- Soft grip surface on the upper half of a handheld instrument's hard plastic case. It must not peel or creep in a gloved hand.
- Datum: x from the instrument's front, y from the optical axis toward its top edge, z up from the case seam.
- Covers the case from about x 82 to 186. The case's flat side lies 18.3 mm above the seam near the top edge and falls to 16.6 mm or less toward the belly; the hand allows 20.5 mm over the grip.
- A battery door takes everything above z 13.6 from x 119.3 back, except a corner at y above 3 to 8 that ends at x 143. A fingernail must get under its top edge near x 156.
- On the belly side the case stays bare in a finger scoop, x 88 to 109, and in a band, x 143 to 158 at the seam.
- The case has a channel 1 mm deep at z 12.6 to 13.6, which passes behind that band.
- An M2 case screw goes in from above at x 103.5, y 0. Its 3.8 mm head sits at z 10.5, down a 4.3 mm well.
- 2.5 mm light pipes reach the top edge on the seam at x 171 and 177.
- -10 to 40 °C; 4,000 a year.

A glued sleeve would have many edges to lift here, so the skin is TPE, moulded over the finished PC-ABS half as a second shot. It is 1.2 mm thick, which brings the side to 19.5 mm at its highest. At the front and rear ends it stops at about half that thickness and slopes up over 0.6 mm, so there is no feather edge to roll up.

The bare band cuts off the belly panel behind it. A bead of the same TPE fills the case's channel and ties that panel to the front one; the rear panel still wants its own gate. The band's flanks are bevelled.

A notch 12 mm long and 1.6 mm deep under the door's edge takes the fingernail. The light pipes get half-openings of 2.7 mm, shared with the other half at the seam.

The model, in CadQuery:

```python
"""Upper skin."""

import math
import cadquery as cq

SKIN = 1.2
DRAFT = 1.5
BELLY_DRAFT = 4
FLARE = ((14, 15.5, 2.8), (-10, 4.6, 8), (-17, 0.3, 9.7))
GRIP = ((14, 15.5, 2.8), (-29.3, 13.8, 2.8), (-30.1, 13, 2.8))
ROWS = ((80, FLARE), (84, FLARE), (132, GRIP), (207, GRIP))
SKIN_X = (82.4, 186)
CAP_X = 187.8
SCOOP_GAP = ((88.3, -40, 1), (88.3, -21.5, 6), (108.7, -26.5, 2), (108.7, -40, 1))
BAND_GAP = ((140.5, -40, 0.5), (144.9, -32, 0.5), (156.6, -32, 0.5), (161, -40, 0.5))  # its flanks bevel the skin
DOOR = ((119.3, -45, 1), (CAP_X + 0.2, -45, 1), (CAP_X + 0.2, 25, 1), (143, 25, 1), (143, 8, 1), (119.3, 3, 1))
CELL_WELL = ((132.7, -30.5, 1), (185.3, -30.5, 1), (185.3, 4.5, 1), (132.7, 4.5, 1))
NAIL_NOTCH = ((150, 16, 1), (162, 16, 1), (162, 25, 1), (150, 25, 1))  # in the skin, under the door's edge
DECK_Z = 13.6
BODY_SCREW = (103.5, 0)
WELL_D = 4.3
BODY_SEAT = 10.5
PIPE_XS = (171, 177)
PIPE_D = 2.5


def post(at, z0, z1, d, draft=0.6):
    """A boss or well of diameter d at z0, which widens upward."""
    return cq.Solid.makeCone(d / 2, d / 2 + (z1 - z0) * math.tan(math.radians(draft)), z1 - z0, cq.Vector(*at, z0))


def outline(corners, z, grow=0):
    """A closed outline at height z with rounded corners (x, y, radius), grown all round."""
    points = [cq.Vector(x, y, z) for x, y, _ in corners]
    following = points[1:] + points[:1]
    spin = sum(p.x * q.y - q.x * p.y for p, q in zip(points, following))
    arcs = []
    for before, at, after, (_, _, r) in zip(points[-1:] + points[:-1], points, following, corners):
        u, v = (before - at).normalized(), (after - at).normalized()
        inward = (u + v).normalized()
        half = u.getAngle(v) / 2
        centre = at + inward * (r / math.sin(half))
        convex = v.cross(u).z * spin > 0
        scale = (r + (grow if convex else -grow)) / r
        arc = (at + u * (r / math.tan(half)), centre - inward * r, at + v * (r / math.tan(half)))
        arcs.append([centre + (p - centre) * scale for p in arc])
    edges = []
    for arc, after in zip(arcs, arcs[1:] + arcs[:1]):
        edges += [cq.Edge.makeThreePointArc(*arc), cq.Edge.makeLine(arc[2], after[0])]
    return cq.Wire.assembleEdges(edges)


def prism(corners, z0, z1, draft=1):
    """An outline raised from z0 to z1, which widens upward by its draft."""
    return ruled(outline(corners, z0), outline(corners, z1, (z1 - z0) * math.tan(math.radians(draft))))


def section(x, grow=0, lean=0):
    """The upper half of the dark moulding at x, grown all round, on a plane that leans for draft."""
    (x0, before), (x1, after) = next(pair for pair in zip(ROWS, ROWS[1:]) if x <= pair[1][0])
    rounds = [[u + (v - u) * (x - x0) / (x1 - x0) for u, v in zip(a, b)] for a, b in zip(before, after)]
    tangents = [math.atan2(z1 - z0, y1 - y0) % math.tau - math.acos((r0 - r1) / math.hypot(y1 - y0, z1 - z0)) for (y0, z0, r0), (y1, z1, r1) in zip(rounds, rounds[1:])]
    turns = [math.radians(DRAFT), *tangents, math.radians(180 - BELLY_DRAFT)]
    arcs = [[(y + (r + grow) * math.cos(k), z + (r + grow) * math.sin(k)) for k in (a, (a + b) / 2, b)] for (y, z, r), a, b in zip(rounds, turns, turns[1:])]
    top, belly = [(y + z * math.tan(k), 0) for (y, z), k in ((arcs[0][0], turns[0]), (arcs[-1][2], turns[-1]))]
    angle = math.radians(lean)
    plane = cq.Plane(origin=(x, 0, 0), xDir=(0, 1, 0), normal=(math.cos(angle), 0, -math.sin(angle)))
    profile = cq.Workplane(plane).moveTo(*top)
    for start, middle, end in arcs:
        profile = profile.lineTo(*start).threePointArc(middle, end)
    return profile.lineTo(*belly).close().val()


def ruled(*sections):
    return cq.Solid.makeLoft(list(sections), True)


def dark_body():
    return ruled(*[section(x) for x, _ in ROWS[:-1]], section(CAP_X + 2))


def blue_body():
    """The skin's outside, with the gaps where the dark moulding shows."""
    x0, x1 = SKIN_X
    body = ruled(section(x0, SKIN / 2, 2), section(x0 + 0.6, SKIN, 2), section(ROWS[1][0], SKIN, 2), section(ROWS[2][0], SKIN),
                 section(x1 - 0.6, SKIN, -DRAFT), section(x1, SKIN / 2, -DRAFT))
    return cq.Workplane(obj=body).cut(prism(SCOOP_GAP, -1, 22, 2)).cut(prism(BAND_GAP, 0, 22, 9))


def light_holes():
    """Openings for the light pipes."""
    return (
        cq.Workplane("XZ", origin=(0, 13, 0))
        .pushPoints([(x, 0) for x in PIPE_XS])
        .circle((PIPE_D + 0.2) / 2)
        .extrude(-8)
    )


def bead():
    """The bead that fills the case's channel and ties the skin together behind the bare band."""
    x0, x1, front, back, rim = 136, 166, -33.4, CELL_WELL[0][1] - 0.2, -31.5
    corners = [(x, y, 0.2) for x, y in ((x0, front), (x0 + 2, front), (x0 + 2, rim), (x1 - 2, rim), (x1 - 2, front), (x1, front), (x1, back), (x0, back))]
    return cq.Solid.extrudeLinear(outline(corners, DECK_Z - 1), [], cq.Vector(0, 0, 1))


result = (
    blue_body()
    .cut(prism(DOOR, DECK_Z, 22))
    .cut(prism(NAIL_NOTCH, DECK_Z - 1.6, 15, 3))
    .cut(post(BODY_SCREW, BODY_SEAT, 22, WELL_D))
    .cut(dark_body())
    .cut(light_holes())
    .union(bead())
)
```
